The electrics of a demolition robot sit under a low hood on its roof. This is the hood's fixed rear wall, where the operator's controls are mounted.

- Datum: roof level, centre line. The hood is 580 mm wide and 127 high. Its fixed side cheeks end 74 mm ahead of the rear face.
- The removable lid has a flange inside the wall, held by three M5 screws 111 mm up: at the centre and 220 either side.
- Fittings with 22 mm threaded stems, 70 mm up: cord gland at 0, isolator 100 right, charge socket 175 right, stop button 240 right.
- Filter fan: 76 mm body, 205 left and 56 up, on four M5 screws, 96 x 60 mm.
- A cord reel stands behind the wall, from 60 to 144 left: its drum 2 mm off, its cord guide 1 mm.
- Rain and dust; hands reach over the top edge.
- 50 a year.

The wall must be stiff enough for a stop button that people hit, yet it is only sheet. I bend 2 mm DC01 into a shallow U: a 580 mm back with two 74 mm wings that reach forward to the side cheeks. The wings brace the back, and put the welded seams on the sides rather than at the rear corners.

It is 127 mm high and is welded to the roof along its foot. The upper edge stays free for the lid, so its edge is broken where hands pass.

All openings are laser-cut before bending. Four 22.5 mm holes take the panel fittings, and three 5.5 mm holes the lid's screws. The fan has a 77 mm hole, with four 6.4 mm holes for M5 clinch nuts, because 2 mm sheet is too thin to tap. Nothing is cut between 60 and 144 mm left, where the reel would foul any fitting.

It is painted with the shell.

CAD program (build123d, mm):

```python
"""Hood back, in the machine's frame: z = 0 is the ground and the roof lies at 860; y = 0 is the centre line, +y is right and +x rearward."""

import math
from build123d import *

CLEARANCE = {3: 3.4, 4: 4.5, 5: 5.5, 6: 6.6, 8: 9, 10: 11, 12: 13.5, 16: 16.5}
SHEET = 2
ROOF_Z = 860
HOOD_Y = 290
HOOD_Z = 987
HOOD_SEAM = 199
HOOD_REAR = 273
PANEL_HOLE = 22.5
BACK_Z, BACK_YS = 930, {"Stop button": 240, "Isolator": 100, "Charge socket": 175, "Cord gland": 0}
BAY_FAN_AT = (-205, 916)
BAY_FAN_D = 76
BAY_FAN_SCREWS = (96, 60)
CLINCH_HOLE = 6.4
HOOD_SCREWS = [(y, 971) for y in (-220, 0, 220)]


def turned(point, degrees, origin=(0, 0)):
    """The point turned about (0, 0), then moved by origin."""
    c, s = math.cos(math.radians(degrees)), math.sin(math.radians(degrees))
    return origin[0] + c * point[0] - s * point[1], origin[1] + s * point[0] + c * point[1]


def heading(a, b):
    return math.degrees(math.atan2(b[1] - a[1], b[0] - a[0]))


def grid(pitch, centre=(0, 0)):
    """The four corners of a hole pattern."""
    return [(centre[0] + i * pitch[0] / 2, centre[1] + j * pitch[1] / 2) for i in (-1, 1) for j in (-1, 1)]


def circle(radius, count=8, phase=0.5):
    return [turned((radius, 0), (i + phase) * 360 / count) for i in range(count)]


def outline(corners):
    """A face through corners; a third number rounds that corner."""
    runs = []
    for before, corner, after in zip(corners[-1:] + corners[:-1], corners, corners[1:] + corners[:1]):
        at = Vector(*corner[:2])
        back, on = ((Vector(*p[:2]) - at).normalized() for p in (before, after))
        half, radius = math.radians(back.get_angle(on)) / 2, corner[2] if len(corner) > 2 else 0
        reach = radius / math.tan(half)
        runs.append((at + back * reach, at + (back + on).normalized() * (radius / math.sin(half) - radius), at + on * reach) if radius else (at, None, at))
    edges = []
    for (start, crown, end), following in zip(runs, runs[1:] + runs[:1]):
        if crown is not None:
            edges.append(Edge.make_three_point_arc(start, crown, end))
        if (following[0] - end).length > 1e-6:
            edges.append(Edge.make_line(end, following[0]))
    return enclosed(edges)


def enclosed(edges):
    face = Face(Wire(edges))
    return face if face.normal_at().Z > 0 else -face


def bent_section(path, thickness, radius):
    """The section of a sheet that is bent along path; the metal lies to the right of it."""
    ways = [heading(a, b) for a, b in zip(path, path[1:])]
    outer, inner = [], []
    for point, before, after in zip(path, ways[:1] + ways, ways + ways[-1:]):
        bend = (after - before + 180) % 360 - 180
        radii = (0, 0) if not bend else (radius + thickness, radius) if bend < 0 else (radius, radius + thickness)
        outer.append((*point, radii[0]))
        inner.append((*turned((0, -thickness / math.cos(math.radians(bend / 2))), before + bend / 2, point), radii[1]))
    return outline(outer + inner[::-1])


def discs(points, diameter, plane, sides=0):
    face = outline(circle(diameter / 2 / math.cos(math.pi / sides), sides, 0)) if sides else Face(Wire.make_circle(diameter / 2))
    return [face.moved(Location(plane) * Pos(x, y)) for x, y in points]


def holes(points, diameter, depth=None, plane=Plane.XY):
    """Holes in the part that is being built: right through, or to a depth below the plane."""
    start = plane if depth else plane.offset(2000)
    extrude(discs(points, diameter, start), -(depth or 4000), dir=plane.z_dir, mode=Mode.SUBTRACT)


def level(z):
    return Plane.XY.offset(z)


path = [(HOOD_SEAM, HOOD_Y), (HOOD_REAR, HOOD_Y), (HOOD_REAR, -HOOD_Y), (HOOD_SEAM, -HOOD_Y)]
with BuildPart() as back:
    extrude(level(ROOF_Z) * bent_section(path, SHEET, SHEET), HOOD_Z - ROOF_Z)
    holes([(y, BACK_Z) for y in BACK_YS.values()], PANEL_HOLE, plane=Plane.YZ)
    holes(HOOD_SCREWS, CLEARANCE[5], plane=Plane.YZ)
    holes([BAY_FAN_AT], BAY_FAN_D + 1, plane=Plane.YZ)
    holes(grid(BAY_FAN_SCREWS, BAY_FAN_AT), CLINCH_HOLE, plane=Plane.YZ)

result = back.part
```
